We need the upright of a small robot's welded pedestal, 300 a year. Take the middle of the foot plate's top face as datum.

- The foot plate is 150 x 150 mm, with a 130 x 70 mm opening in its middle that must stay clear. Its M12 screws stand at ±55 mm across and ±62 mm fore and aft, under 24 mm washers.
- The head plate's underside is 371.5 mm up.
- Two side sheets are welded to the upright's flanks; their inner faces are 140 mm apart.
- A motor's plugs come to 74 mm in front of the datum.

In work the robot's arm bends the upright by up to 260 Nm about any horizontal axis. A hard end stop of the arm's swivel twists it by 590 Nm and bends it by about 600 Nm at the foot. The arm reaches 590 mm, and the upright may add no more than 0.5 mm of sag there. It works indoors, in oily air, and is painted with the pedestal.

Stiffness decides this part, since the loads are small for steel. A rectangular tube of 140 x 80 x 2.5 mm puts its metal at the outside and gives the side sheets flat flanks exactly 140 mm apart. Its 135 x 75 mm inside clears the foot's opening all round. At 80 mm deep it leaves 10 mm to each M12 washer for the weld.

About its weaker axis the tube has 1.20 million mm⁴, its rounded corners allowed for. The lean at the top is 260,000 x 371.5 / (210,000 x 1.20 million) = 0.38 mrad, or 0.23 mm at 590 mm reach. Bending stress reaches about 20 MPa at the swivel's hard stop. The stop's twist adds 590,000 / (2 x 137.5 x 77.5 x 2.5) = 11 MPa.

S235 welds easily, and more strength would bring nothing. The tube is sawn square to 371.5 mm and needs no other work.

The model, in OpenSCAD:

```openscad
// Column.

$fn = 96;

PLATEN_Z = 23.5;
FOOT_T = 9;
COLUMN_W = 140;
COLUMN_D = 80;
COLUMN_WALL = 2.5;
COLUMN_R = 5;
HEAD_Z = 404;

module rounded_rectangle(w, d, r) {
    offset(r = r)
        square([w - 2 * r, d - 2 * r], center = true);
}

module column() {
    linear_extrude(height = HEAD_Z - PLATEN_Z - FOOT_T)
        difference() {
            rounded_rectangle(COLUMN_W, COLUMN_D, COLUMN_R);
            rounded_rectangle(COLUMN_W - 2 * COLUMN_WALL, COLUMN_D - 2 * COLUMN_WALL, COLUMN_R - COLUMN_WALL);
        }
}

column();
```
